- Axle of one chain sheave at the top of a stacker's moving mast.
- Two hanger plates, each 12.7 mm thick, stand 48 mm apart. Their bores are 30.2 mm.
- Between them sits a ball bearing of 30 mm bore and 30.2 mm width, with a spacer on either side.
- The inner hanger has an M8 thread 23.5 mm above the bore's centre, to keep the pin from turning or creeping out.
- Load: the lift rams push with 43 kN at the relief valve. With the pallet 50 mm off centre, this sheave takes 61% of it, or 26 kN.
- The pin goes in from the inner side and must come out again to change the bearing.
- 20 a year.

I treat the pin as a beam on two hangers whose middles are 60.7 mm apart. With 26 kN at mid-span the moment is 13 kN × 30.35 mm = 395 N m, and a 30 mm shank sees about 150 MPa. That is modest for 42CrMo4.

The shank is 29.96 mm, ground after induction hardening, so it slides through the bearing by hand and comes out again. It is 74 mm long. Hangers and gap add up to 73.4 mm, so it reaches through both bores. Its tip has a 1 mm chamfer to find the second hanger.

One end is a head, 64 mm across and 8 mm thick. It stops the pin against the inner hanger and holds a 9 mm hole at 23.5 mm radius for the keeper screw, with 4 mm of steel outside the hole. One screw thus stops both turning and creeping. Apart from that hole and the grinding, it is all turned.

A grinding wheel can't reach into a sharp corner between shank and head. It would leave a ridge there that keeps the head off the hanger, whose bore has only 0.12 mm of room round the shank. So the shank has a relief groove next to the head, 2.5 mm wide and 0.3 mm deep, turned before hardening. Its corner at the head is rounded to 0.3 mm against quench cracks; a larger radius would stand out past the shank and meet the edge of the bore. The groove's other inner corner is drawn sharp; the nose of the turning tool must round it to 0.3 mm too. The groove leaves the shank 10.2 mm of the inner hanger to bear on, where 13 kN makes about 43 MPa, which is low for structural steel. The pin hardly bends there.

The part in CadQuery (millimetres):

```python
"""Short sheave pin."""

import cadquery as cq

CLEAR = {3: 3.4, 4: 4.5, 5: 5.5, 6: 6.6, 8: 9, 10: 11, 12: 13.5, 16: 17.5}
PIN_D = 30
PIN_PLAY = 0.02
PIN_HEAD = 8
KEEPER_R = 23.5
RELIEF_W, RELIEF_T = 2.5, 0.3  # groove next to the head, where the grinding wheel runs out

length = 74

r = PIN_D / 2 - PIN_PLAY
part = (
    cq.Workplane("XZ")
    .moveTo(0, -length)
    .lineTo(r - 1, -length)
    .lineTo(r, 1 - length)
    .lineTo(r, -RELIEF_W)
    .lineTo(r - RELIEF_T, -RELIEF_W)
    .lineTo(r - RELIEF_T, -RELIEF_T)
    .tangentArcPoint((r, 0), relative=False)
    .lineTo(31.5, 0)
    .lineTo(32, 0.5)
    .lineTo(32, PIN_HEAD - 0.5)
    .lineTo(31.5, PIN_HEAD)
    .lineTo(0, PIN_HEAD)
    .close()
    .revolve(360, (0, 0, 0), (0, 1, 0))
)

keeper_hole = cq.Workplane("XY").moveTo(0, KEEPER_R).circle(CLEAR[8] / 2).extrude(PIN_HEAD)

result = part.cut(keeper_hole)
```
